- The single start and stop button on the crown of a desk vacuum, lit from below, with a power sign that must stay upright.
- Datum: the top of the switch's plunger at rest, z = 0; +X is the front.
- Switch: plunger 3.5 mm across, stroke 0.3 mm at 3.2 N, with its own return spring. Its case is 6 mm square, top at z = −1.5. The board beside it has no lamp; the only lamps are the two in the eyes, about 28 mm ahead, each closed in its socket.
- Shell: a round hole of 11.4 mm from z = 2.6 down to −0.2; the crown round it is at 3.2. Below the hole is open room, 16 mm across.
- A key on the shell, 1.2 mm wide, hangs below the hole at the front, radius 5.9 to 6.9, down to z = −2.0.
- The button goes in from below and must not come out at the top.
- It survives a push of 30 N.
- 50,000 a year.

Light has to pass and 30 N has to be carried, so I choose translucent PC, moulded and parted at the top of the flange.

The cap is 11 mm across, 0.2 mm a side in its hole, and its face ends 0.4 mm under the crown. A flange of 13.4 mm catches about 0.95 mm under the hole's edge. It has 0.4 mm of free lift, so the cap never preloads the switch, though it may rattle. A notch in the flange straddles the key and keeps the sign upright.

A central stem of 2.4 mm stands on the plunger. At 30 N it carries 30 / 4.52 = 6.6 N/mm², which is low for PC. Two ribs stiffen the 1.3 mm roof. They end 0.7 mm above the switch's case, so 0.4 mm remains after the stroke and they touch only under a blow.

The sign is sunk 0.2 mm into the roof, which is thinner there and lets more light through. With no lamp on the board and the eyes' lamps shut in their sockets, it would stay dark. I therefore ask the board's designer for four LEDs of size 0603, one on each side of the switch, 4 mm from its centre and with the long side along the case. They are wired with the eyes' lamps, through a resistor each. They clear the case by 0.6 mm and shine up into the cap's 9 mm bore. Until the board carries them, the sign stays dark.

The case shades the middle of the roof: past its edge, each LED lights the roof directly only from about 2 mm off centre outward. Two LEDs, ahead and behind, would leave the sides of the sign's ring in that shade. Four reach all of it, as a ring of 2.9 mm radius still lies 2.9 × 0.707 = 2.05 mm out on the diagonals. At the sides the cap's two ribs stand right over the LEDs, so a short piece of the ring there gets its light through a rib and may look uneven. The sign's bar runs from 0.2 to 3.6 mm off centre; its inner half gets only light scattered in the PC, and will be dimmer.

The part in CadQuery (millimetres):

```python
"""Button; z = 0 is the underside of its flange, 1.575 mm below the top of the switch's plunger at rest."""

import math
import cadquery as cq

BRUSH_H, CUP_H, BODY_H, DOME_H = 4, 14, 15, 27  # heights
THIN_RIB = 1
DRAFT = 1
SLIGHT_DRAFT = 0.6
PLAY = 0.2
BUTTON_DROP = 0.4
PORT_Z = 20
BUTTON_HOLE = 11.4
KEY_W = 1.2
BUTTON_D, SIGN_R, SIGN_W, SIGN_GAP, SIGN_BAR = 11, 2.9, 0.5, 100, (-3.6, -0.2)
BUTTON_H, BUTTON_WALL, BUTTON_ROOF, SIGN_DEPTH = 4.4, 1, 1.3, 0.2
FLANGE_D, FLANGE_T, STEM_D = 13.4, 1, 2.4
GUARD_GAP = 0.7
RIM_EDGE = 0.3
SOCKET_H = 2.45
SWITCH_BODY_H = 3.5
SWITCH_H = 5
PLUNGER_D = 3.5
SEAM_Z = BRUSH_H + CUP_H
RIM_Z = SEAM_Z + BODY_H
TOP_Z = RIM_Z + DOME_H
BOARD_TOP = RIM_Z + PORT_Z - SOCKET_H / 2
BUTTON_Z = TOP_Z - BUTTON_DROP - BUTTON_H


def lean(height, angle=DRAFT):
    """How far a drafted wall of that height leans."""
    return height * math.tan(math.radians(angle))


def turned(*profile):
    """A body of revolution about Z from (radius, z) corners."""
    return cq.Workplane("XZ").polyline(profile).close().revolve(360, (0, 0, 0), (0, 1, 0))


def pin(diameter, tip, root, angle=DRAFT):
    """A drafted boss or core pin that has this diameter at level tip and grows toward level root."""
    return turned((0, tip), (diameter / 2, tip), (diameter / 2 + lean(abs(root - tip), angle), root), (0, root))


plunger_top = BOARD_TOP + SWITCH_H - BUTTON_Z
shoulder = BOARD_TOP + SWITCH_BODY_H + GUARD_GAP - BUTTON_Z
roof = BUTTON_H - BUTTON_ROOF

button = pin(BUTTON_D, BUTTON_H, 0).faces(">Z").edges().fillet(RIM_EDGE)

# Flange, notched for the dome's key
notch = (
    cq.Workplane("XY")
    .box(FLANGE_D, KEY_W + 2 * PLAY, FLANGE_T, centered=(False, True, False))
    .translate((BUTTON_HOLE / 2, 0, 0))
)
flange = cq.Workplane("XY").circle(FLANGE_D / 2).extrude(FLANGE_T).cut(notch)
button = button.union(flange).cut(pin(BUTTON_D - 2 * BUTTON_WALL, roof, 0))

# The stem works the switch; two ribs stiffen the roof, and reach the switch's case only under a blow
button = button.union(pin(STEM_D, plunger_top, roof))
rib_l = BUTTON_D / 2 - PLUNGER_D / 2 - 1
rib_h = roof - shoulder
rib_lean = lean(rib_h, SLIGHT_DRAFT)
rib = (
    cq.Workplane("XY", origin=(0, PLUNGER_D / 2 + 2 * PLAY + rib_l / 2, shoulder))
    .rect(THIN_RIB, rib_l)
    .workplane(offset=rib_h)
    .rect(THIN_RIB + 2 * rib_lean, rib_l + 2 * rib_lean)
    .loft(combine=True)
)
button = button.union(rib).union(rib.mirror("XZ"))

# The roof is thinner under the power sign, to let more light through
sign_end = math.radians(180 - SIGN_GAP / 2)
inner, outer = SIGN_R - SIGN_W / 2, SIGN_R + SIGN_W / 2
end_x, end_y = math.cos(sign_end), math.sin(sign_end)
sign = (
    cq.Workplane("XY", origin=(0, 0, BUTTON_H))
    .moveTo(outer * end_x, -outer * end_y)
    .threePointArc((outer, 0), (outer * end_x, outer * end_y))
    .tangentArcPoint((inner * end_x, inner * end_y), relative=False)
    .threePointArc((inner, 0), (inner * end_x, -inner * end_y))
    .tangentArcPoint((outer * end_x, -outer * end_y), relative=False)
    .close()
    .extrude(-SIGN_DEPTH, taper=45)
)
bar = (
    cq.Workplane("XY", origin=(sum(SIGN_BAR) / 2, 0, BUTTON_H))
    .slot2D(SIGN_BAR[1] - SIGN_BAR[0], SIGN_W)
    .extrude(-SIGN_DEPTH, taper=45)
)

result = button.cut(sign).cut(bar)
```
